Workers press and grip with the underside of a hard fingertip shell, and this replaceable part is the gripping surface between the gloved finger and the work: it takes 20 N, lets the wearer feel the work, and stays pliable from −10 to +45 °C. From the end knuckle's axis (x forward, z to the back of the finger), the shell's window runs from x = 17 on the palm side up to about x = 35, z = 5 at the nose, in a wall 1.2 to 1.9 mm thick. The shell offers two 2.6 mm holes through 1 mm of wall, at x = 14, z = −6.7 toward the palm and x = 31, z = 5.8 toward the back, each with a slot 4.1 mm wide and 1.3 high behind it; 800 pads a year go into new units.

TPU grips, bends and snaps into place, and moulding gives it a closed skin with sharp grooves. The wall is 1.2 mm, so the fingertip behind it feels the work.

No glue is used, because the pad must come off. A flange 1 mm thick laps 2.2 mm behind the window's rim, with 0.25 mm of play, and stops the pad from being pulled out. Two mushroom studs button its heel and nose to the shell. Their 2.4 mm necks pass the 2.6 mm holes, and the 3.6 mm heads have a thin brim that folds on the way through and then catches by 0.5 mm.

The nose is solid, so a push from outside drives its stud home. The heel's stud stands on a tab with ramps for the fingertip. Grooves 0.5 mm wide and 0.4 deep cover sole and flanks; those on the flanks open sideways, to release from the mould's slides. The lip is bevelled to leave a land for the gate.

The part in CadQuery (millimetres):

```python
"""Finger pad."""

import math
import cadquery as cq

LEAD = 0.3
WALL = 1.2
STIFFENING, STIFFENING_RAMP = 0.8, (14, 21)  # over the pad's window a tip's wall grows inward, by so much at the flanks; from which x to which it rises
OVER = 25  # half the length of a cut right across a unit
THIMBLE = [
    (13, 11.9, -8.7, 10.4, 1.5, 2.4),
    (18, 11.5, -8.9, 10.3, 2.4, 2.4),
    (22, 11, -8.5, 10.1, 3.4, 2.4),
    (26, 10.1, -7.2, 9.8, 4.4, 2.4),
    (29.5, 8.7, -5.1, 9.4, 5.1, 2.4),
    (32.3, 6.7, -1.8, 9, 5.9, 2.4),
    (34.2, 4.2, 2, 8.5, 6.5, 2.3),
    (35, 2.2, 4.9, 7.9, 6.9, 2.2),
    (35.2, 0.6, 6.8, 7.4, 7.2, 2),
]
FINGER_WINDOW = [(39, 4.6), (35.5, 5.2), (32.6, 5.7), (29, 5.9), (26, 5.7), (23, 4.7), (20.4, 2.8), (18.2, -0.3), (17.1, -3.9), (16.9, -7), (17.3, -13)]
PAD_SUNK, PAD_PLAY = 0.2, 0.2  # a finger pad's ribs lie this far below the shell; play round a pad
PAD_INSIDE = 1.4
FLANGE, FLANGE_PLAY, LAP, FLANGE_ROOT = 1, 0.25, 2.2, 3.5  # its thickness; play to the printed wall; its reach behind the rim, and into the pad
FINGER_STUDS = ((14, -6.7), (31, 5.8))
STUD_D = 2.4
STUD_HEAD_D = 3.6
STUD_POINT_D = 2
STUD_GRIP, STUD_NECK, STUD_L = 1, 1.1, 2  # the wall that it passes; its length to the head, and overall
STUD_SLOT = 4.1
HEEL_TAB_L, HEEL_TAB_W = 7, 9  # the tab that carries the heel's stud
NOSE_SLOPE = 28  # of the back of a pad's solid nose
GATE_LAND = 0.7  # a pad's lip is bevelled so deep, under the shell's nose, and the mould's gate opens on that land
HEEL_SEAT, NOSE_SEAT = 2, 2.3  # how far the two seats reach behind their holes
GROOVE_W, GROOVE_DEPTH, GROOVE_DRAFT = 0.5, 0.4, 20
CROSS_W, CROSS_DEPTH = 0.7, 0.3
SIDE_GROOVES = [  # lengthwise grooves on a pad's flanks, seen from the side
    [(16, -0.3), (21.5, 0), (25.9, 1.1), (29.5, 2.9), (32.2, 5.2), (33, 6.2)],
    [(16, -2.9), (21.1, -2.4), (26, -1.1), (30.3, 1.2), (33.3, 3.9)],
    [(16, -4.8), (20.9, -4.5), (25.8, -3.2), (30, -1), (32.3, 0.9)],
    [(16, -6.9), (20.7, -6.7), (25.4, -5.5), (29.4, -3.5)],
]
CROSS_GROOVE = [(23.2, 6.4), (24.3, 4.5), (26, 1.2), (26.4, -1), (26.2, -3.3), (25.4, -5.5)]
TREAD_PITCH, TREAD_RIBS = 1.8, 5  # lengthwise grooves along the underside and up the nose
SOLE = TREAD_PITCH * (TREAD_RIBS - 1) / 2  # half the width of the strip that has them
PAD_TILT = 30  # the sole faces forward by this much
NOSE_GROOVES, NOSE_PITCH, NOSE_START = 8, 1.45, (27.5, -6.5)  # fine cross grooves under the nose, right up to its lip

(heel_x, heel_z), (nose_x, nose_z) = FINGER_STUDS
forward = cq.Vector(math.cos(math.radians(PAD_TILT)), 0, math.sin(math.radians(PAD_TILT)))
near_side = cq.Workplane().box(4 * OVER, 2 * OVER, 4 * OVER).translate((0, -OVER, 0))


def section(x, half, z0, z1, mid, n):
    """The outline across the finger: an oval."""
    fine = []
    for k in range(241):
        t = math.pi * (k / 240 - 0.5)
        y = half * abs(math.cos(t)) ** (2 / n)
        z = mid + (z1 - mid if t > 0 else z0 - mid) * abs(math.sin(t)) ** (2 / n)
        fine.append(cq.Vector(x, y, z))
    run = [0]
    for a, b in zip(fine, fine[1:]):
        run.append(run[-1] + (b - a).Length)
    side = []
    for k in range(1, 16):
        s = run[-1] * k / 16
        i = max(j for j, length in enumerate(run) if length <= s)
        side.append(fine[i] + (fine[i + 1] - fine[i]) * ((s - run[i]) / (run[i + 1] - run[i])))
    points = [*side[7:], cq.Vector(x, 0, z1), *(cq.Vector(x, -p.y, p.z) for p in reversed(side)), cq.Vector(x, 0, z0), *side[:7]]
    return cq.Wire.assembleEdges([cq.Edge.makeSpline(points, periodic=True, parameters=list(range(len(points) + 1)))])


def even(rows, count):
    """Rows at even steps, on curves that pass through the given ones and never overshoot them."""
    steps = [math.dist(a[:4], b[:4]) for a, b in zip(rows, rows[1:])]
    rates = [[(v - u) / h for u, v in zip(a, b)] for a, b, h in zip(rows, rows[1:], steps)]
    slopes = [rates[0], *([2 * p * q / (p + q) if p * q > 0 else 0 for p, q in zip(a, b)] for a, b in zip(rates, rates[1:])), rates[-1]]
    out = []
    for i in range(count):
        s, k = i * sum(steps) / (count - 1), 0
        while k < len(steps) - 1 and s > steps[k]:
            s, k = s - steps[k], k + 1
        t, h = s / steps[k], steps[k]
        out.append([(1 + 2 * t) * (1 - t) ** 2 * a + t * (1 - t) ** 2 * h * p + t * t * (3 - 2 * t) * b + t * t * (t - 1) * h * q for a, b, p, q in zip(rows[k], rows[k + 1], slopes[k], slopes[k + 1])])
    return out


def body(rows):
    """A smooth solid along x through the rows."""
    rows = even(rows, round(sum(math.dist(a[:4], b[:4]) for a, b in zip(rows, rows[1:])) / 2) + 2)
    return cq.Workplane(obj=cq.Solid.makeLoft([section(*r) for r in rows]))


def sunk(rows, depth):
    """The rows of a thimble with its sides, back, floor and nose moved inward by depth."""
    first, nose = rows[0][0], rows[-1][0]
    less = lambda size: size - depth * math.tanh(size / 3)
    return [(x - depth * ((x - first) / (nose - first)) ** 3, less(half), mid - less(mid - z0), mid + less(z1 - mid), mid, n) for x, half, z0, z1, mid, n in rows]


def stiffened(thimble):
    """The rows that a tip's room follows: flanks and nail draw in where the window leaves them alone to carry the nose."""
    start, end = STIFFENING_RAMP
    share = lambda x: 1 - STIFFENING / thimble[0][1] * min(max((x - start) / (end - start), 0), 1)
    return [(x, half * share(x), z0, mid + (z1 - mid) * share(x), mid, n) for x, half, z0, z1, mid, n in thimble]


def opening(window, shift=(0, 0)):
    """All that lies below and in front of a pad's window, seen from the side."""
    edge = [(x + shift[0], z + shift[1]) for x, z in window]
    return (
        cq.Workplane("XZ", origin=(0, OVER, 0))
        .spline(edge)
        .lineTo(edge[-1][0] + 1, edge[-1][1] - 1)
        .lineTo(edge[0][0] + 1, edge[-1][1] - 1)
        .close()
        .extrude(2 * OVER)
    )


def lining(thimble, depth):
    """A thimble's rows at that depth, carried on backward past the pad's flange."""
    rows = sunk(thimble, depth)
    return [(rows[0][0] - 8, *rows[0][1:]), *rows]


def largest(faces):
    return max(faces, key=lambda face: face.Area())


def skin_at(thimble, depth):
    """The face at that depth; inside the wall it follows the tip's room."""
    return largest(body(lining(thimble if depth < WALL else stiffened(thimble), depth)).faces().vals())


def rim_planes(thimble, window, count=24):
    """Planes square to the near half of a window's inner edge, from nose to heel: x runs along the wall, away from the window."""
    cap = body(lining(thimble, WALL)).cut(opening(window)).intersect(near_side)
    skin = largest(cap.faces("%BSPLINE").vals())
    border = skin.Edges()
    edge = cq.Wire.assembleEdges([e for f in cap.faces("%EXTRUSION").vals() for e in f.Edges() if any(e.isSame(b) for b in border)])
    backward = edge.positionAt(0).x < edge.positionAt(1).x
    planes = []
    for k in range(count):
        u = (k + 0.5) / count
        if backward:
            at, way = edge.positionAt(1 - u), edge.tangentAt(1 - u) * -1
        else:
            at, way = edge.positionAt(u), edge.tangentAt(u)
        planes.append(cq.Plane(at, way.cross(skin.normalAt(at)), way))
    return planes


def rim_sections(thimble, planes, corners):
    """A section laid on the wall in each of the planes. Corners: way from the window's edge, depth below the skin."""
    skins = {depth: skin_at(thimble, depth) for depth in {depth for _, depth in corners}}

    def laid(plane, way, depth):
        skin = skins[depth]
        _, point = skin.normalAt(*skin.paramAt(plane.origin + plane.xDir * way))
        return point.projectToPlane(plane)

    return [[laid(plane, way, depth) for way, depth in corners] for plane in planes]


def stud_seats(play=0):
    """What stands into a tip's room for the two studs: a flat floor across the heel, and a solid nose."""
    rear, front = heel_x - HEEL_SEAT - play, heel_x + 3 * HEEL_SEAT
    return (
        cq.Workplane("XZ")
        .polyline([(rear, heel_z), (rear - STUD_SLOT, heel_z - STUD_SLOT), (front, heel_z - STUD_SLOT), (front, heel_z)])
        .close()
        .moveTo(nose_x - NOSE_SEAT - play + OVER / 2, OVER / 2)
        .rect(OVER, OVER)
        .extrude(OVER, both=True)
    )


def flank_groove(skin, points, width, depth, count=12):
    """A groove along a line seen from the side. Its walls open toward that side and leave blunt ribs."""
    line = cq.Edge.makeSpline([cq.Vector(x, -OVER, z) for x, z in points])
    solid, face = skin.val(), largest(skin.faces().vals())
    spots = []
    for k in range(count + 1):
        start = line.positionAt(k / count)
        chord = cq.Edge.makeLine(start, cq.Vector(start.x, 0, start.z)).intersect(solid)
        at = min((v.Center() for v in chord.Vertices()), key=lambda p: p.y)
        spots.append((at, face.normalAt(at)))
    draft, sections = math.tan(math.radians(GROOVE_DRAFT)), []
    floor = width / 2 - depth * draft
    for k, (at, normal) in enumerate(spots):
        across = (spots[min(k + 1, count)][0] - spots[max(k - 1, 0)][0]).cross(normal).normalized()
        side = across.y / normal.y
        corners = [(-floor, -depth), (floor, -depth), (floor + 2 * depth * max(side, draft), depth), (-floor + 2 * depth * min(side, -draft), depth)]
        sections.append(cq.Wire.makePolygon([at + across * u + normal * v for u, v in corners], close=True))
    return cq.Solid.makeLoft(sections)


def sole_blades():
    treads = (
        cq.Workplane()
        .pushPoints([(0, -k * TREAD_PITCH) for k in range(TREAD_RIBS // 2 + 1)])
        .box(4 * OVER, GROOVE_W, 2 * OVER)
    )
    return (
        cq.Workplane(cq.Plane((NOSE_START[0], 0, NOSE_START[1]), forward, (0, -1, 0)))
        .pushPoints([(k * NOSE_PITCH, 0) for k in range(NOSE_GROOVES)])
        .rect(GROOVE_W, OVER / 2)
        .extrude(SOLE)
        .union(treads)
    )


def flange(thimble, window):
    """The near half of a pad's flange, a little past the middle; it is full on the outside, and runs out into the pad's wall."""
    full, inside = WALL - 0.4, WALL + FLANGE_PLAY + FLANGE
    corners = [(-FLANGE_ROOT, full + 0.1), (-LAP, full), (0, full), (LAP, full), (LAP, inside - LEAD), (LAP - 2 * LEAD, inside), (-FLANGE, inside)]
    # The flange runs from the heel into the pad's solid nose.
    planes = [plane for plane in rim_planes(stiffened(thimble), window) if plane.origin.x < nose_x + 1]
    rings = rim_sections(thimble, planes, corners)
    far = [[cq.Vector(p.x, -p.y, p.z) for p in ring] for ring in rings[:-3:-1]]
    return cq.Solid.makeLoft([cq.Wire.makePolygon(ring, close=True) for ring in rings + far])


def stud():
    """Mushroom stud; its point finds the hole, and its thin brim folds back on the way through."""
    r, head = STUD_D / 2, STUD_HEAD_D / 2
    return (
        cq.Workplane("XZ")
        .polyline([(0, -STUD_GRIP / 2), (r, -STUD_GRIP / 2), (r, STUD_NECK), (head, STUD_NECK), (head, STUD_NECK + LEAD), (STUD_POINT_D / 2, STUD_L), (0, STUD_L)])
        .close()
        .revolve(360, (0, 0), (0, 1))
    )


def before_nose():
    """All that lies in front of the back of a pad's nose."""
    return (
        cq.Workplane()
        .box(3 * OVER, 2 * OVER, 3 * OVER, centered=(False, True, True))
        .rotate((0, 0, 0), (0, 1, 0), -NOSE_SLOPE)
        .translate((nose_x - NOSE_SEAT - FLANGE_PLAY, 0, nose_z - LEAD))
    )


def half_pad():
    """The near half of a pad: the ribbed cup in the window, its flange, and the heel's tab and the solid nose with their studs."""
    outside = body(lining(THIMBLE, PAD_SUNK))

    # the room that the tip takes, with its play
    room = body(lining(stiffened(THIMBLE), WALL + FLANGE_PLAY)).cut(before_nose()).cut(stud_seats(FLANGE_PLAY))
    shell = (
        cq.Workplane()
        .box(4 * OVER, 2 * OVER - 2, 2 * OVER)
        .cut(room)
        .cut(opening(FINGER_WINDOW, (PAD_PLAY, -PAD_PLAY)))
    )

    # solid, so that a push from outside drives the stud home; the fingertip rests against it
    nose = body(lining(THIMBLE, WALL - LEAD)).intersect(before_nose())

    # the heel's tab, with a ramp for the fingertip at each end
    tab_h = FLANGE + LEAD
    tab = (
        cq.Workplane("XZ", origin=(heel_x - HEEL_SEAT - LEAD, 0, heel_z - LEAD))
        .polyline([(0, 0), (HEEL_TAB_L, 0), (HEEL_TAB_L - tab_h, tab_h), (tab_h, tab_h)])
        .close()
        .extrude(HEEL_TAB_W / 2, both=True)
    )

    half = (
        outside.cut(body(lining(THIMBLE, PAD_INSIDE)))
        .intersect(opening(FINGER_WINDOW, (-LEAD, LEAD)))
        .union(flange(THIMBLE, FINGER_WINDOW))
        .union(nose)
        .union(tab)
        .cut(shell)
    )

    lip = half.rotate((0, 0, 0), (0, 1, 0), PAD_TILT).val().BoundingBox().xmax
    bevel = (
        cq.Workplane(cq.Plane(forward * (lip - GATE_LAND), (0, 1, 0), forward))
        .rect(4 * OVER, 4 * OVER)
        .extrude(OVER)
    )
    half = half.cut(bevel)

    half = half.cut(sole_blades().cut(body(lining(THIMBLE, PAD_SUNK + GROOVE_DEPTH))))
    for line in SIDE_GROOVES:
        half = half.cut(flank_groove(outside, line, GROOVE_W, GROOVE_DEPTH))
    half = half.cut(flank_groove(outside, CROSS_GROOVE, CROSS_W, CROSS_DEPTH))

    return (
        half.union(stud().rotate((0, 0, 0), (1, 0, 0), 180).translate((heel_x, 0, heel_z)))
        .union(stud().translate((nose_x, 0, nose_z)))
        .intersect(near_side)
    )


def pad():
    """Exchangeable grip cup. Its heel is tucked in behind the rim and its nose swung up; then the two studs are pressed home."""
    return half_pad().mirror("XZ", union=True)


result = pad()
```
